At the nose of a bedding robot, cables run between a control cabinet and the tub's side. This part is the fixed side of the housing round them. Depths are from the front bulkhead's face, heights from the tub's bottom edge.

1. It continues the tub's side wall forward, flush with its outside, from height 287 to 914.
2. A removable hatch closes the front. The hatch's edge meets the wall's plane at a depth of 126.
3. A floor and a cap are joined to it, top and bottom.
4. The bulkhead has M6 threads 26 in from the wall's plane, at heights 340, 560 and 730. Screws are reached from the front with the hatch off.
5. Three motor cables leave sideways through M20 bushes (20.5 holes) at depth 55, heights 394, 420 and 446.
6. Damp, ammonia; 60 a year.

With the hatch off, a fitter should see every screw and cable from the front. So the fixed side is only an L: one panel in line with the tub's wall, and one fold that lies against the bulkhead.

The sheet is 2 mm stainless 304, laser-cut with all its holes and folded once. The return is 40 wide. That puts the three 6.6 holes, 26 in from the wall's plane, on flat metal clear of the bend, where a socket reaches them straight from the front.

The side panel is 627 high and ends at a depth of 123.5, which leaves about 0.6 to the back of a 2 mm hatch, so the hatch comes off without rubbing. The three 20.5 holes are 26 apart with 5.5 of metal between them. The panel's top and bottom edges stay plain, because floor and cap are welded there and stiffen it.

The model, in build123d:

```python
"""Cable cover. The fixed side; with its hatch off, plugs, cables and screws lie open to the front.

x counts from the tub's middle, so the wall's outside is at 431. y is 0 at the bulkhead's face and negative
toward the hatch. z counts from the tub's bottom edge.
"""

import math
from build123d import *

BEND_RADIUS = {1.5: 1.5, 2: 2, 2.5: 2.5, 3: 4, 4: 5, 5: 6.5, 6: 12, 8: 12}  # inside, by thickness
CLEAR = {3: 3.4, 4: 4.5, 5: 5.5, 6: 6.6, 8: 9, 10: 11, 12: 13, 16: 17}  # bolt holes
HEIGHT = 914
HALF = 431
PLATE = 3
SKIN = 2
CROSSING_Y = -55
CROSSING_Z = (446, 420, 394)
NOSE_Z = 287
NOSE_CORNER = -126
RETURN_W = 40
END_SCREW_X = 405
NOSE_SCREW_Z = (340, 560, 730)
BUSH_HOLE = 20.5
X, Y, Z = Vector(1, 0, 0), Vector(0, 1, 0), Vector(0, 0, 1)
SIDES, HOME = (-1, 1), Location()


def facing(point, way, along=None):
    """A place whose z points the given way."""
    return Location(Plane(origin=point, z_dir=way, x_dir=along or (Y if abs(Vector(way).X) > 0.5 else X)))


def spot(place, *point):
    return (place * Pos(*point)).position


def pointing(place, way=Z):
    return spot(place, *way) - place.position


def on_wall(side, y, z, frame=HOME, proud=0):
    return frame * facing((side * (HALF + proud), y, z), side * X)


def end_screws(heights, sides=SIDES, frame=HOME):
    return [frame * facing((side * END_SCREW_X, PLATE, z), Y) for side in sides for z in heights]


NOSE_EYES = [on_wall(1, CROSSING_Y, z) for z in CROSSING_Z]


def section(path, t):
    """Of a folded sheet: one face follows the path, and the metal lies on its left."""
    path = [Vector(*p) for p in path]
    ways = [(b - a).normalized() for a, b in zip(path, path[1:])]
    ends = [[path[i] + Z.cross(ways[i]) * d for d in (0, t)] for i in (0, -1)]
    edges = [Edge.make_line(*pair) for pair in ends]
    for k, depth in enumerate((0, t)):
        at = ends[0][k]
        for corner, a, b in zip(path[1:], ways, ways[1:]):
            hand = math.copysign(1, a.cross(b).Z)
            r = BEND_RADIUS[t] + t * (hand > 0)
            centre = corner - a * r * math.tan(math.radians(a.get_angle(b)) / 2) + Z.cross(a) * r * hand
            arc = [centre - Z.cross(w) * (r * hand - depth) for w in (a, (a + b).normalized(), b)]
            edges += [Edge.make_line(at, arc[0]), Edge.make_three_point_arc(*arc)]
            at = arc[-1]
        edges.append(Edge.make_line(at, ends[1][k]))
    return Face(Wire.combine(edges)[0])


def boss(axis, sketch, between, at=HOME, mode=Mode.ADD):
    """Extrudes a sketch along x (drawn in y, z), y (in x, z) or z (in x, y)."""
    start, end = sorted(between)
    plane, way = {"x": (Plane.YZ.offset(start), X), "y": (Plane.XZ.offset(-start), Y), "z": (Plane.XY.offset(start), Z)}[axis]
    extrude(sketch.moved(at * plane.location), amount=end - start, dir=pointing(at, way), mode=mode)


def holes(places, d, reach=12):
    with Locations(*places):
        Cylinder(d / 2, 2 * reach, mode=Mode.SUBTRACT)


with BuildPart() as cover:
    boss("z", section([(HALF, NOSE_CORNER + SKIN + 0.5), (HALF, 0), (HALF - RETURN_W, 0)], SKIN), (NOSE_Z, HEIGHT))
    holes(end_screws(NOSE_SCREW_Z, [1]), CLEAR[6])
    holes(NOSE_EYES, BUSH_HOLE)

result = cover.part
```
